This tray carries the electronics of a mobile robot between its two batteries.

Datum: the tray's centre, x across the robot, y fore and aft.
- Four posts carry it from below at (±72, ±68), each with an M6 thread.
- Two motor drivers, 60 x 110 mm and 220 g each, stand at x = ±125. Their M4 screws sit at y = ±50.
- A controller board, 170 x 108 mm, sits 6 mm above the tray on M3 screws at (±79, ±48) and (0, ±37).
- Battery hold-down bars are fixed at (0, ±73) with M6 wing screws from above. If the robot falls over, each pulls up to 30 N.
- Cables with plugs come up at (45, ±66) and (-45, -66), through grommets for 20 mm holes.
- Adhesive cable clips, 16 x 16 mm, need flat places at (±112, 70).

The batteries lift out past the tray; their faces are 170 mm apart at the closest. Nobody can reach under it once it is in. We build 300 a year.

Everything is screwed down from above with no access below, so the threads must belong to the tray. Steel sheet takes pressed-in nuts and standoffs well: S235, 2 mm, laser-cut, bent and zinc plated.

The tray is 320 x 168 mm. The length takes both drivers, which reach x = ±155. The width leaves at least 1 mm to each battery.

Both long edges are bent down 16 mm. The lips stiffen the sheet between its posts and turn the cut edge away from batteries being lifted past. A 30 N pull midway between posts 144 mm apart gives 30 x 144 / 4 = 1,080 N mm, about 10 MPa in one lip.

Holes: 6.6 mm for the posts, 5.4 mm for M4 clinch nuts, 8.7 mm for M6 clinch nuts, 4.2 mm for the board's standoffs and 20 mm for three grommets.

The part in build123d (millimetres):

```python
"""Tray."""

from build123d import *

BATTERY, BATTERY_Y, BATTERY_PLAY = (181, 77, 167), 124, 0.5  # 12 V 20 Ah block; it lifts straight up beside the tray
POST_X = 72
POST_Y = 68
POST_FLATS = 14
CLAMP_INNER = 73
CLAMP_OUTER = BATTERY_Y + BATTERY[1] / 2 + BATTERY_PLAY + POST_FLATS / 2
TRAY = (320, 168)
TRAY_T = 2
TRAY_LIP = 16
GROMMET_X = 45
GROMMET_Y = 66
GROMMET_D = 20
DRIVER_X = 125
DRIVER_SCREWS = 100
STANDOFF_D = 4.2
BOARD_HOLES = [(x, end * y) for end in (-1, 1) for x, y in ((-79, 48), (0, 37), (79, 48))]
CLINCH = {4: (5.4, 7.9, 2), 5: (6.4, 8.7, 2), 6: (8.7, 11, 4)}  # self-clinching nuts: hole, body, height
CLEAR = {3: 3.4, 4: 4.5, 5: 5.5, 6: 6.6}
SIDES = (1, -1)  # the robot's left, then its right


def folded(corners, t):
    """The section of a folded strip, bent to an inner radius of one thickness; the metal lies left of the way through the corners."""
    points = [Vector(p) for p in corners]
    lefts = [Vector(0, 0, 1).cross(b - a).normalized() for a, b in zip(points, points[1:])]
    others = [p + (a + b) * (t / (1 + a.dot(b))) for p, a, b in zip(points, [lefts[0], *lefts], [*lefts, lefts[-1]])]
    with BuildSketch() as section:
        Polygon(*points, *others[::-1], align=None)
        for p, q, a, b in zip(points[1:], others[1:], lefts, lefts[1:]):
            for corner, radius in zip((p, q) if a.cross(b).Z > 0 else (q, p), (2 * t, t)):
                fillet(section.vertices().sort_by_distance(corner)[0], radius)
    return section.sketch


POSTS = [(side * POST_X, end * POST_Y) for end in (-1, 1) for side in SIDES]
BATTERY_POSTS, CLAMP_NUTS = ([(0, end * y) for end in (-1, 1)] for y in (CLAMP_OUTER, CLAMP_INNER))
BASE_GROMMETS = [(GROMMET_X, end * GROMMET_Y) for end in (-1, 1)]
TRAY_GROMMETS = [*BASE_GROMMETS, (-GROMMET_X, -GROMMET_Y)]
DRIVER_BOLTS = [(side * DRIVER_X, end * DRIVER_SCREWS / 2) for side in SIDES for end in SIDES]

edge = TRAY[1] / 2 - TRAY_T
with BuildPart() as tray:
    with BuildSketch(Plane.YZ):
        add(folded([(-edge, -TRAY_LIP), (-edge, 0), (edge, 0), (edge, -TRAY_LIP)], TRAY_T))
    extrude(amount=TRAY[0] / 2, both=True)
    for d, spots in ((CLEAR[6], POSTS), (CLINCH[4][0], DRIVER_BOLTS), (CLINCH[6][0], CLAMP_NUTS), (STANDOFF_D, BOARD_HOLES), (GROMMET_D, TRAY_GROMMETS)):
        with Locations(*spots):
            Hole(d / 2, TRAY_T)

result = tray.part
```
